This arm lifts a robot's foot. A micro servo turns it, and its far end carries the shin. Measure from the servo axis, x along the arm.

- Servo horn against one face: 7 mm hub that reaches 2.7 mm into the arm, where the servo shaft meets it from the other face, tapered lever reaching 14 mm from axis to tip centre, 5.6 mm wide at the axis and 4.2 mm at the tip. It has 1 mm holes every 2 mm from x = 5 to 13, for 1.4 mm thread-forming screws.
- Shin pivot: M3 screw at x = 29 mm.
- Load: 2.6 N at the pivot in walking; 0.18 N·m if the servo stalls.
- Travel: 60° up and down from level. A parallel link with 4 mm radius ends moves in the same plane below, and the centre lines close to 8.3 mm.
- Needed: 3,000 a year, cheap and light.

Stall sets the fixing. I use the horn holes at 9 and 13 mm; at 11 and 13 mm only 0.5 mm of sheet would be left between the screw holes. Against the hub, 0.18 N·m at a mean 11 mm is about 16 N, or 8 N a screw.

The arm is 3 mm acrylic, laser-cut. Its two 1.5 mm screw holes are drilled afterwards in a jig, and the screws pass through them and form their thread in the horn. A 7.3 mm hole fits over the hub, with a 1.55 mm rim round it.

Beyond the horn the arm is 5 mm deep, set mostly above the centre line. Only 1.4 mm lies below, so at the lower end of travel the link's 4 mm end still passes with about 2.8 mm to spare. Just beyond the horn, 2.6 N × 13 mm on that section gives about 3 MPa.

The pivot eye has a 4.4 mm radius. Seven small teeth run along the top edge.

CAD program (CadQuery, mm):

```python
"""Crank arm."""

import cadquery as cq

T = 3  # acrylic sheet
M3_HOLE = 3.2
HUB_D = 7
HORN_L = 14
HORN_ROOT_W = 5.6
HORN_TIP_W = 4.2
HORN_PLAY = 0.15  # a side, round the horn's hub
HORN_SCREWS, HORN_SCREW_HOLE = (9, 13), 1.5
CRANK = 29
CRANK_HUB_R, CRANK_EYE_R, CRANK_BACK, CRANK_BELLY = 5.2, 4.4, 3.6, -1.4
CRANK_TEETH, CRANK_TOOTH_X, CRANK_TOOTH_PITCH, CRANK_TOOTH_H = 7, 4.5, 3, 1.6

horn = (
    cq.Workplane("XY")
    .moveTo(0, -HORN_ROOT_W / 2)
    .lineTo(HORN_L, -HORN_TIP_W / 2)
    .threePointArc((HORN_L + HORN_TIP_W / 2, 0), (HORN_L, HORN_TIP_W / 2))
    .lineTo(0, HORN_ROOT_W / 2)
    .close()
    .extrude(T)
)

teeth = []
for k in range(CRANK_TEETH):
    x = CRANK_TOOTH_X + k * CRANK_TOOTH_PITCH
    teeth += [(x, CRANK_BACK), (x + CRANK_TOOTH_PITCH / 2, CRANK_BACK + CRANK_TOOTH_H)]
teeth.append((CRANK_TOOTH_X + CRANK_TEETH * CRANK_TOOTH_PITCH, CRANK_BACK))

bar = (
    cq.Workplane("XY")
    .polyline([(0, CRANK_BELLY), (0, CRANK_BACK), *teeth, (CRANK, CRANK_BACK), (CRANK, CRANK_BELLY)])
    .close()
    .extrude(T)
)

arm = (
    cq.Workplane("XY")
    .circle(CRANK_HUB_R)
    .extrude(T)
    .union(horn)
    .union(bar)
    .union(cq.Workplane("XY").center(CRANK, 0).circle(CRANK_EYE_R).extrude(T))
    .faces(">Z")
    .workplane(origin=(0, 0, T))
    .hole(HUB_D + 2 * HORN_PLAY)  # the horn's hub
    .pushPoints([(CRANK, 0)])
    .hole(M3_HOLE)
    .pushPoints([(x, 0) for x in HORN_SCREWS])
    .hole(HORN_SCREW_HOLE)  # behind the horn
)

result = arm
```
